When a motorcycle's side stand is swung out, this piece ends the swing and then keeps the stand from folding under weight. Sizes are from the hinge barrel's middle: "up" along the pivot axis, "out" along the leg.

- Barrel: 19.05 mm across, reaching 21.5 mm up, with a 2 mm end chamfer.
- The leg's flat upper flank lies 4 mm up and runs outward from the barrel. The piece is welded to both, with 4 mm fillets.
- The frame's ear lies from 22.5 to 28.5 mm up. Its edge is 25 mm out, with a stop standing to 35 mm out and a 2 mm deep catch beside it.
- Under weight the piece drops 2 mm toward the ear; unloaded it must swing past freely.
- A kick on the stand presses it on the stop with 1.8 kN.
- Backing up the leg's root is welcome.
- Salt, rain; 30,000 a year.

All that the piece must meet lies in one plane through the pivot axis, so a flat blank will do: 5 mm S355 strip, cut in one stroke and weldable to leg and barrel.

The nose reaches 32 mm up, 3.5 mm past the ear. Its lower edge lies 26 mm out, which leaves 1 mm of running clearance; a 2 mm drop then puts it about 1 mm into the catch. The notch behind the nose starts 16 mm up, so the ear has 6.5 mm of room there, and the weld on the barrel ends short of the chamfer.

The 1.8 kN comes square to the plate's face and bends the nose about the notch, across the 5 mm thickness. A 3 mm radius in the corner eases the peak, though I still expect the skin there to come close to yield, which needs a test. From the nose the outline slopes down to a narrow end 74 mm out, so the plate stiffens the leg's root and fades out gradually.

CAD program (CadQuery, mm):

```python
"""Stop plate. Up is -X and out is +Y; the barrel's middle is at x = 0, y = 0, halfway through the plate's thickness."""

import cadquery as cq

BARREL_D = 19.05
FLANK_X = -4
PLATE_T, PLATE_R, NOTCH_R = 5, 3, 3
NOTCH_X, NOTCH_Y, NOSE_X, NOSE_Y = -16, 26, -32, 33
PLATE_END_X, PLATE_END_Y = -10.5, 74

root_y = BARREL_D / 2
plate = (
    cq.Workplane("XY")
    .polyline([(FLANK_X, root_y), (FLANK_X, PLATE_END_Y), (PLATE_END_X, PLATE_END_Y), (NOSE_X, NOSE_Y),
               (NOSE_X, NOTCH_Y), (NOTCH_X, NOTCH_Y), (NOTCH_X, root_y)])
    .close()
    .extrude(PLATE_T)
    .edges(cq.selectors.NearestToPointSelector((NOTCH_X, NOTCH_Y, PLATE_T / 2)))
    .fillet(NOTCH_R)
    .edges("|Z")
    .filter(lambda e: round(e.Center().x, 3) in (NOSE_X, PLATE_END_X))
    .fillet(PLATE_R)
)

result = plate
```
